We need the beam that joins the two front casters of a 17 kg robotic mower and lets them follow the ground. Datum: ground under the rear axle; X forward, Y left, Z up, mm.

It hangs on an 18 mm square block, 27.2 long, centred at X 360, Y 0, Z 141, which rocks 5° each way. A bracket face 68 wide at X 346.2 and a washer 36 across at X 373.8 guide it. Lifted off the ground, the beam must fall 10 mm on the block. A sensor behind it reads a 15 × 5 magnet at Y 0, Z 120.

Each caster stem, 10 mm thick, swivels upright at X 380, Y ±160, in two 10 × 22 × 6 bearings 11 mm apart, the upper one ending at Z 164. The wheel, 120 across, trails by 35. Chassis bosses at X 345, Y ±60, Z 169.7 end the rocking, and ribs at X 346, Y ±52 stand behind. Downhill the casters carry about 80 N together; one that meets a kerb takes 350 N. Wet, dirty, outdoors. 4,000 a year.

The kerb load bends the beam backward. It also twists it, as it acts at the wheel's axle, 91 mm below the beam's mid-height: 350 N × 91 mm is 32 N m. The weight on a trailing wheel adds little: 40 N × 35 mm is 1.4 N m. I mould it in PA6-GF30 as a channel that is open below, with a 4 mm roof. An open channel is weak in torsion, so two ribs, 2.3 mm thick at the open edge and 2.7 mm at the roof, cross in each bay on the way to the casters.

The middle has a window 18.4 mm wide and 28 mm high: 18 for the block and 10 for the drop. On the ground the block bears on the sill. Above the window the 4 mm roof remains. A keel reaches down to Z 110 and holds the magnet in a pocket of its rear face.

Two slides, from front and rear, form the window, the pocket and two flat guide faces 27 mm apart. That leaves 0.3 mm to the bracket and to the washer, so the beam moves freely.

The swivels sit in 30 mm bosses. Their seats are 21.9 mm, a press fit for the bearings.

The part in CadQuery (millimetres):

```python
"""Front beam."""

import math
import cadquery as cq

DRAFT, PIN_DRAFT = 1, 0.6  # degrees: of the keel's hollow, and of the cheeks beside the window
FAR = 700  # beyond the mower, for cutters


def other(points):
    """The same points on the right side, in the opposite order."""
    return [(p[0], -p[1], *p[2:]) for p in points[::-1]]


def outline(points, z, grow=0):
    """A closed counterclockwise outline at z through (x, y) or (x, y, corner radius), moved outward by grow."""
    corners = [cq.Vector(p[0], p[1]) for p in points]
    marks = []
    for k, p in enumerate(corners):
        come, go = (p - corners[k - 1]).normalized(), (corners[(k + 1) % len(corners)] - p).normalized()
        bend = math.atan2(come.cross(go).z, come.dot(go))
        p = p + cq.Vector(come.y + go.y, -come.x - go.x).normalized() * (grow / math.cos(bend / 2))
        radius = points[k][2] if len(points[k]) > 2 else 0
        if radius:
            radius = max(radius + grow * math.copysign(1, bend), 0.3)
            back = radius * math.tan(abs(bend) / 2)
            middle = p + (go - come).normalized() * (radius / math.cos(bend / 2) - radius)
            marks.append((p - come * back, middle, p + go * back))
        else:
            marks.append((p,))
    start = marks[-1][-1]
    wire = cq.Workplane("XY", origin=(0, 0, z)).moveTo(start.x, start.y)
    for mark in marks:
        wire = wire.lineTo(mark[0].x, mark[0].y)
        if len(mark) == 3:
            wire = wire.threePointArc((mark[1].x, mark[1].y), (mark[2].x, mark[2].y))
    return wire.close().val()


def box_plan(x0, x1, y0, y1, radius=0):
    return [(x0, y0, radius), (x1, y0, radius), (x1, y1, radius), (x0, y1, radius)]


def prism(points, z0, z1, grow=0, draft=0):
    """A plan outline from z0 to z1; with draft it narrows toward z1."""
    end = grow - abs(z1 - z0) * math.tan(math.radians(draft))
    return cq.Workplane(obj=cq.Solid.makeLoft([outline(points, z0, grow), outline(points, z1, end)], True))


def post(d, z0, z1, x, y, draft):
    """A round post, d across at z0; with draft it narrows toward z1."""
    end = d / 2 - (z1 - z0) * math.tan(math.radians(draft))
    return cq.Workplane(obj=cq.Solid.makeCone(d / 2, end, z1 - z0, cq.Vector(x, y, z0), cq.Vector(0, 0, 1)))


MAGNET = (15, 5)
BEAM_Z = 141
BEAM_X = 360
BEAM_WIDE = 28
BEAM_TOP = 164
BEAM_BOTTOM = 138
BEAM_DROP, BEAM_FACES = 10, (BEAM_X - 13.5, BEAM_X + 13.5)  # off the ground, the beam falls so far on its pivot block, and takes its magnet from the lift sensor
PIVOT_HALF = 34
SWIVEL_AT = (380, 160)
SPACER, BEARING_SEAT = 11, 21.9 / 2  # between the two bearings of a swivel or a wheel; the moulded seat of a 6900 bearing
SWIVEL_BEARINGS = (BEAM_TOP - 12 - SPACER, BEAM_TOP - 6)
BEAM_PLAN = [(BEAM_X + BEAM_WIDE / 2, 76, 40), (SWIVEL_AT[0] + 9, SWIVEL_AT[1] - 6), (SWIVEL_AT[0] - 12, SWIVEL_AT[1] + 1), (BEAM_X - BEAM_WIDE / 2, 82, 40)]
BEAM_RIB, BEAM_BAYS = 2, [(-12, 12, 12), (-12, 12, 46), (-12, 12, 80), (-3, 19, 114), (6, 26, 148)]  # rear and front wall from BEAM_X, y; two ribs cross in each bay, and keep a caster from twisting the beam
BLOCK_SIDE = 18
BLOCK_PLAY = 0.2
WINDOW_Z = (BEAM_Z - BLOCK_SIDE / 2, BEAM_Z + BLOCK_SIDE / 2 + BEAM_DROP)  # on the ground, the block bears on the window's sill
KEEL_HALF, KEEL_Z, LIFT_MAGNET_Z = 13.5, 110, 120


def beam_rib(start, end):
    way = cq.Vector(*end) - cq.Vector(*start)
    plane = cq.Plane(origin=(start[0], start[1], 0), xDir=(way.x, way.y, 0), normal=(0, 0, 1))
    rib = prism(box_plan(-2, way.Length + 2, -BEAM_RIB / 2, BEAM_RIB / 2), KEEL_Z + 10, 170, draft=-0.5)
    return cq.Workplane(obj=rib.val().moved(plane.location))


def beam_blank():
    plan, rear, front = [*BEAM_PLAN, *other(BEAM_PLAN)], BEAM_X - BEAM_WIDE / 2, BEAM_X + BEAM_WIDE / 2
    swivels = [(SWIVEL_AT[0], s * SWIVEL_AT[1]) for s in (1, -1)]
    keel = [(KEEL_HALF - 0.3, KEEL_Z), (KEEL_HALF, WINDOW_Z[0] - 6), (34, BEAM_BOTTOM), (34, BEAM_TOP)]
    keel_front = cq.Workplane("YZ").polyline([(-y, z) for y, z in keel[::-1]] + keel).close().extrude(FAR, both=True)

    body = prism(plan, BEAM_BOTTOM, BEAM_TOP, draft=0.7)
    body = body.union(prism(box_plan(rear, front, -50, 50), BEAM_BOTTOM, KEEL_Z, draft=0.7).intersect(keel_front))
    for x, y in swivels:
        body = body.union(post(30, BEAM_BOTTOM, BEAM_TOP, x, y, 0.7))

    hollow = prism(plan, KEEL_Z - 1, BEAM_TOP - 4, -3.3, 1)
    for wall in (0, 1):
        for a, b in zip(BEAM_BAYS, BEAM_BAYS[1:]):
            for s in (1, -1):
                hollow = hollow.cut(beam_rib((BEAM_X + a[wall], s * a[2]), (BEAM_X + b[1 - wall], s * b[2])))
    hollow = hollow.cut(prism(box_plan(300, 420, 0.3 - KEEL_HALF, KEEL_HALF - 0.3), KEEL_Z - 2, 170, draft=-PIN_DRAFT))
    for x, y in swivels:
        hollow = hollow.cut(post(28, BEAM_BOTTOM - 2, 170, x, y, -0.6))
    body = body.cut(hollow)

    body = body.cut(prism(box_plan(BEAM_FACES[0] + MAGNET[1] + 3, BEAM_FACES[1] - 3.5, 4 - KEEL_HALF, KEEL_HALF - 4, 2), KEEL_Z - 1, WINDOW_Z[0] - 4, draft=DRAFT))

    lower, upper = SWIVEL_BEARINGS
    bore = (
        cq.Workplane("XZ")
        .polyline([(0, 130), (11.6, 130), (11.3, lower - 0.5), (BEARING_SEAT, lower), (BEARING_SEAT, lower + 6), (9.5, lower + 6), (9.7, upper), (BEARING_SEAT, upper), (BEARING_SEAT, 170), (0, 170)])
        .close()
        .revolve(360, (0, 0, 0), (0, 1, 0))
    )
    for x, y in swivels:
        body = body.cut(bore.translate((x, y, 0)))
    return body


def beam_cores():
    """The two flat faces that guide the beam, the window for the block, and the magnet's pocket."""
    (rear, front), half = BEAM_FACES, BLOCK_SIDE / 2 + BLOCK_PLAY
    wide, high = 2 * (PIVOT_HALF + 4), BEAM_TOP - KEEL_Z + 2
    low = (False, True, False)
    front_face = cq.Workplane("XY", origin=(front, 0, KEEL_Z - 1)).box(460 - front, wide, high, centered=low)
    rear_face = cq.Workplane("XY", origin=(280, 0, KEEL_Z - 1)).box(rear - 280, wide, high, centered=low)
    window = cq.Workplane("XY", origin=(rear - 1, 0, WINDOW_Z[0])).box(front - rear + 2, 2 * half, WINDOW_Z[1] - WINDOW_Z[0], centered=low)
    pocket = (
        cq.Workplane("XY", origin=(rear - 1, 0, LIFT_MAGNET_Z))
        .box(MAGNET[1] + 1.3, MAGNET[0] + 0.2, MAGNET[0] + 0.2, centered=(False, True, True))
        .edges("|X")
        .fillet(1.1)
    )
    return [front_face, rear_face, window, pocket]


result = beam_blank()
for core in beam_cores():
    result = result.cut(core)
```
